This is the spindle of a drone's outer-rotor motor. Depths count down from the top face of the rotor bell.

The bell has a 12 mm bore, 8 deep. Under it sit the inner rings of two 12 mm bearings, from 8 to 14 and from 30 to 36, with a loose spacer between them. Bell, rings and spacer must be clamped into one stack, so that nothing creeps. Above the bell the propeller's yoke has a centred recess, 18.1 mm across and 2.5 deep, which the spindle should locate.

The propeller pulls the bell upward with 160 N at most, and the spindle must pass this to the lower bearing. Driving torque goes from bell to yoke directly. The motor is open to pesticide spray. Every gram flies six times. 1,200 a year.

Thrust pulls the bell up, so the spindle has a head above it: 18 mm across and 2 high, which also centres the yoke in its recess. It is turned from 303 stainless, which machines well and resists the spray better than plain steel, and its seats are ground.

The bearing length is 12.01 mm across, a light press in the rings. The top 7.5 mm under the head is 12.04, a firmer press in the bell. The spindle ends 35.7 mm below the bell's top, 0.3 short of the lower ring's face. A screw and washer in its M5 end thread therefore clamp the whole stack instead of stopping on the shaft. 160 N on the screw's 14 mm² is 11 MPa.

An 8 mm bore, 20 deep from the top, takes out 8 g and leaves a 2 mm wall. It ends above the M5 hole with solid metal between.

The model, in CadQuery:

```python
"""Motor shaft. z runs upward, and the bell's top face lies at z = 88. Its head takes the thrust from the bell and centres the yoke. It ends short of the lower bearing's face, so the thrust screw clamps both inner rings."""

import math
import cadquery as cq

PITCH = {3: 0.5, 4: 0.7, 5: 0.8, 6: 1}
LEAD_IN = 0.4
MOTOR_TOP = 88
SHAFT_D, SHAFT_HEAD_D, SHAFT_HEAD_H, SHAFT_BORE, SHAFT_BORE_L = 12, 18, 2, 8, 20
BEARING_W = 6
BEARING_Z = (52, 74)
BEARING_PRESS = 0.01


def turned(points):
    """A solid of revolution from its (radius, length) corners."""
    return cq.Workplane("XZ").polyline(points).close().revolve(360, (0, 0, 0), (0, 1, 0))


def tapped(d, depth):
    """A blind tapped hole: the thread at its major diameter, and the tap drill three pitches deeper with its point."""
    core, end = (d - PITCH[d]) / 2, depth + 3 * PITCH[d]
    return turned([(0, 0), (d / 2, 0), (d / 2, depth), (core, depth), (core, end), (0, end + core * math.tan(math.radians(20)))])


POST_TOP = BEARING_Z[1] + BEARING_W
SHAFT_END, SHAFT_PRESS, SHAFT_TAP, JOURNAL_R = BEARING_Z[0] + 0.3, 0.04, 10, (SHAFT_D + BEARING_PRESS) / 2
SHAFT_OUTSIDE = [(JOURNAL_R - LEAD_IN, SHAFT_END), (JOURNAL_R, SHAFT_END + LEAD_IN), (JOURNAL_R, POST_TOP), ((SHAFT_D + SHAFT_PRESS) / 2, POST_TOP + 0.5), ((SHAFT_D + SHAFT_PRESS) / 2, MOTOR_TOP),
                 (SHAFT_HEAD_D / 2, MOTOR_TOP), (SHAFT_HEAD_D / 2, MOTOR_TOP + SHAFT_HEAD_H - LEAD_IN), (SHAFT_HEAD_D / 2 - LEAD_IN, MOTOR_TOP + SHAFT_HEAD_H)]

result = (
    turned([(0, SHAFT_END), *SHAFT_OUTSIDE, (0, MOTOR_TOP + SHAFT_HEAD_H)])
    .cut(tapped(5, SHAFT_TAP).translate((0, 0, SHAFT_END)))
    .faces(">Z")
    .workplane(origin=(0, 0, 0))
    .hole(SHAFT_BORE, SHAFT_BORE_L)
)
```
